On the rim of a blotting unit, the positive plug has a hexagon 6 mm across flats that rises 2.8 mm above the rim, out of a round recess 9 mm wide where a current strip is clamped. We need a part that keeps splashes of buffer off that recess, marks the plug as positive, and comes off by hand before the plug is unscrewed. At its lowest the lid's underside rests on the rim, with a 13 mm hole round the plug that flares to 16 mm over its lowest 1.5 mm and may sit 1 mm off centre; 200 a year.

Something that grips a hexagon yet pulls off by hand should be elastic, so this is a flat ring of red silicone. It is laser-cut from 1.5 mm sheet and needs no mould. Red is the usual colour for a positive terminal.

The 6 mm round bore has to stretch about 10% to follow the hexagon's outline, which holds the ring without glue. The outside is 11.5 mm, so it covers the 9 mm recess and rests on about 1.25 mm of rim round it, except where the strip runs out.

With the lid centred, the ring clears the 13 mm hole by about 0.7 mm. With the lid 1 mm off centre, the hole can brush the ring's top edge, and the silicone gives way. At 1.5 mm thick it leaves the upper part of the hexagon free.

The part in build123d (millimetres):

```python
"""Red ring."""

from build123d import *

HEX_AF = 6
RING_D, RING_BORE, RING_H = 11.5, HEX_AF, 1.5
UP = (Align.CENTER, Align.CENTER, Align.MIN)

with BuildPart() as ring:
    Cylinder(RING_D / 2, RING_H, align=UP)
    Hole(RING_BORE / 2)

result = ring.part
```
